This piece joins a powered vehicle wheel to its chassis: it holds the motor on one side and the fixed ring gear on the other. Datum: the axle at the ring gear's end face, distances toward the motor, in mm.
- Chassis: underside 36.5 above the axle, ending at 0. M6 threads 84 apart, at 9 and 26, screwed from below. Two 8 mm dowels 60 apart at 17.5, 3.5 proud.
- Motor: flange 60 square with R5 corners, 7 thick, front face at 7; pilot 50 h7, 3 long, then a 28 boss 3.5 long. Four M5 × 12 on a 70 circle at 45°.
- Ring gear: 85 across, bore 54, 3.5 deep. M4 threads on a 61 circle, at 30° and 60° in each quadrant; 3 mm dowel on top.
- The motor's 14.0 pinion must be within 0.1 of the axis before it meets gears at −7.9.
- Loads: 1,470 N up at −26.5, 1,000 N sideways 60 below the axle, 42 N m.
- Grease inside, spray outside. 1,000 a year.

The motor side, the wheel side and the pads all locate other parts, so I mill it from a C45 block in four set-ups and zinc it. The motor sits in a 61 mm square pocket, 28 deep. That leaves 0.5 mm round its flange, so only the 50 mm pilot bore centres it.

The M5 screws reach 5 mm into the 7 mm floor, enough thread in steel. The ring gear's M4 heads are sunk 4.2 mm into it, leaving 2.8 mm under them. On the other side a 53.98 mm spigot, 3 long, centres the ring gear with a nominal 0.02 mm of play and carries an O-ring groove. Its 14.2 mm hole guides the pinion.

The ears are 23.5 mm thick, with 12 mm slots below them so that the M6 heads can be reached. The pad's middle 40 mm lies 1 mm lower, so the housing bears on its outer lands. The thinnest outer wall, 1.4 mm, is at the pocket's lower corners.

The part in FreeCAD (millimetres):

```python
"""Housing.

The origin is on the axle at the motor-side face, with z toward the wheel and y up.
The brief's datum is at z = 35, and its distances run the other way: z = 35 - distance.
"""

import math
import FreeCAD as App
import Part
from FreeCAD import Vector

HOUSING_L, HOUSING_W, BODY_D = 35, 100, 85
PAD_H, EAR_H, EAR_R = 36.5, 13, 3.5
STEP_W, STEP_DEPTH = 40, 1
FIX_SPAN, FIX_PITCH, FIX_D, SLOT_D = 84, 17, 6.6, 12  # M6 from below, into the chassis
LOCATE_SPAN, LOCATE_D, LOCATE_DEPTH = 60, 8, 4  # ISO 2338 dowels of the chassis
POCKET, POCKET_R, POCKET_DEPTH = 61, 5, 28
RING_PCD, RING_ANGLES, RING_DOWEL_ANGLE = 61, (30, 60, 120, 150, 210, 240, 300, 330), 90
RING_SPIGOT_D, RING_SINK, PILOT_DEPTH, SEAL_ROOM_D = 54, 4.2, 3.3, 29  # a wall closes the gear room
SHAFT_WAY_D, SHAFT_WAY_LEAD = 14.2, 1  # the wall's hole centres the motor's pinion within 0.1 before it meets the gears
PRESS = 0.02
CENTRING = 0.02
SPIGOT_L = 3
GROOVE_W = 1.3
GROOVE_DEPTH = 0.75
GROOVE_LAND = 1.1
CLEAR = {2.5: 2.7, 3: 3.4, 4: 4.5, 5: 5.5}
M4_SINK_D = 7.5
DOWEL_D = 3
DOWEL_IN = 4.8
DOWEL_DRILLED = 5.4
PILOT_D = 50
MOTOR_PCD = 70


def groove(seat_d, tip_z, way):
    """An O-ring groove (root diameter, z, width) behind the tip of a spigot that points toward way."""
    return seat_d - 2 * GROOVE_DEPTH, tip_z - way * (GROOVE_LAND + GROOVE_W / 2) - GROOVE_W / 2, GROOVE_W


HOUSING_GROOVE = groove(RING_SPIGOT_D, HOUSING_L + SPIGOT_L, 1)


def polar(radius, angle):
    return radius * math.cos(math.radians(angle)), radius * math.sin(math.radians(angle))


def around(pcd, first, count):
    return [polar(pcd / 2, first + k * 360 / count) for k in range(count)]


RING_HOLES = [polar(RING_PCD / 2, a) for a in RING_ANGLES]
RING_DOWEL = polar(RING_PCD / 2, RING_DOWEL_ANGLE)
MOTOR_HOLES = around(MOTOR_PCD, 45, 4)
FIX_HOLES = [(i * FIX_SPAN / 2, (HOUSING_L + j * FIX_PITCH) / 2) for i in (-1, 1) for j in (-1, 1)]
LOCATE_HOLES = [(i * LOCATE_SPAN / 2, HOUSING_L / 2) for i in (-1, 1)]
UP = Vector(0, 0, 1)
DOWN = Vector(0, 0, -1)


def half_section(d, length, edge, ring_groove):
    """Half the section of a turned piece, to be revolved about z."""
    root_d, z, width = ring_groove
    corners = [
        (0, 0),
        (d / 2, 0),
        (d / 2, z),
        (root_d / 2, z),
        (root_d / 2, z + width),
        (d / 2, z + width),
        (d / 2, length - edge),
        (d / 2 - edge, length),
        (0, length),
        (0, 0),
    ]
    return Part.Face(Part.makePolygon([Vector(x, 0, z) for x, z in corners]))


def housing_outline():
    """Round below, with a square ear on each side above."""
    # centre of the fillet between the round and the ear
    y = EAR_H - EAR_R
    x = math.sqrt((BODY_D / 2 + EAR_R) ** 2 - y ** 2)
    angle = math.degrees(math.atan2(y, x))
    touch_x, touch_y = polar(BODY_D / 2, angle)
    dx, dy = polar(EAR_R, (90 + 180 + angle) / 2)
    right = Part.Arc(Vector(touch_x, touch_y, 0), Vector(x + dx, y + dy, 0), Vector(x, EAR_H, 0))
    ears = Part.makePolygon([
        Vector(x, EAR_H, 0),
        Vector(HOUSING_W / 2, EAR_H, 0),
        Vector(HOUSING_W / 2, PAD_H, 0),
        Vector(-HOUSING_W / 2, PAD_H, 0),
        Vector(-HOUSING_W / 2, EAR_H, 0),
        Vector(-x, EAR_H, 0),
    ])
    left = Part.Arc(Vector(-x, EAR_H, 0), Vector(-x - dx, y + dy, 0), Vector(-touch_x, touch_y, 0))
    below = Part.Arc(Vector(-touch_x, touch_y, 0), Vector(0, -BODY_D / 2, 0), Vector(touch_x, touch_y, 0))
    return Part.Face(Part.Wire([right.toShape(), *ears.Edges, left.toShape(), below.toShape()]))


def reamed(places, inward, d, depth, drilled=None):
    """Reamed holes with a lead-in, at places on the face of the piece."""
    tools = []
    for place in places:
        tools.append(Part.makeCylinder(d / 2, depth, place, inward))
        tools.append(Part.makeCone(d / 2 + 0.3, d / 2, 0.3, place, inward))
        if drilled:
            tools.append(Part.makeCylinder(d / 2 - 0.1, drilled, place, inward))
    return tools


outline = housing_outline()
spigot = half_section(RING_SPIGOT_D - CENTRING, HOUSING_L + SPIGOT_L, 0.4, HOUSING_GROOVE)
housing = outline.extrude(Vector(0, 0, HOUSING_L))
housing = housing.fuse(spigot.revolve(Vector(0, 0, 0), UP, 360)).removeSplitter()

step = Part.Face(Part.makePolygon([
    Vector(-STEP_W / 2 - STEP_DEPTH, PAD_H, 0),
    Vector(-STEP_W / 2, PAD_H - STEP_DEPTH, 0),
    Vector(STEP_W / 2, PAD_H - STEP_DEPTH, 0),
    Vector(STEP_W / 2 + STEP_DEPTH, PAD_H, 0),
    Vector(-STEP_W / 2 - STEP_DEPTH, PAD_H, 0),
])).extrude(Vector(0, 0, HOUSING_L))

pocket = Part.makeBox(POCKET, POCKET, POCKET_DEPTH, Vector(-POCKET / 2, -POCKET / 2, 0))
pocket = pocket.makeFillet(POCKET_R, [e for e in pocket.Edges if e.BoundBox.ZLength > 1])

pocket_floor = Vector(0, 0, POCKET_DEPTH)
cuts = [
    step,
    pocket,
    Part.makeCylinder(SHAFT_WAY_D / 2, HOUSING_L + SPIGOT_L),
    Part.makeCylinder(SEAL_ROOM_D / 2, HOUSING_L),
    Part.makeCone(SHAFT_WAY_D / 2 + SHAFT_WAY_LEAD, SHAFT_WAY_D / 2, SHAFT_WAY_LEAD, Vector(0, 0, HOUSING_L), UP),
    Part.makeCylinder(PILOT_D / 2, PILOT_DEPTH, pocket_floor, UP),
    Part.makeCone(PILOT_D / 2 + 0.5, PILOT_D / 2, 0.5, pocket_floor, UP),
]
for x, y in RING_HOLES:
    cuts.append(Part.makeCylinder(M4_SINK_D / 2, RING_SINK, Vector(x, y, POCKET_DEPTH), UP))
    cuts.append(Part.makeCylinder(CLEAR[4] / 2, HOUSING_L - POCKET_DEPTH, Vector(x, y, POCKET_DEPTH), UP))
for x, y in MOTOR_HOLES:
    cuts.append(Part.makeCylinder(5 / 2, HOUSING_L - POCKET_DEPTH, Vector(x, y, POCKET_DEPTH), UP))
cuts += reamed([Vector(*RING_DOWEL, HOUSING_L)], DOWN, DOWEL_D - PRESS, DOWEL_IN, DOWEL_DRILLED)
for x, z in FIX_HOLES:
    cuts.append(Part.makeCylinder(FIX_D / 2, PAD_H, Vector(x, EAR_H, z), Vector(0, 1, 0)))
    cuts.append(Part.makeCylinder(SLOT_D / 2, BODY_D, Vector(x, EAR_H, z), Vector(0, -1, 0)))
cuts += reamed([Vector(x, PAD_H, z) for x, z in LOCATE_HOLES], Vector(0, -1, 0), LOCATE_D, LOCATE_DEPTH)

for tool in cuts:
    housing = housing.cut(tool)

result = housing.removeSplitter()
Part.show(result)
```
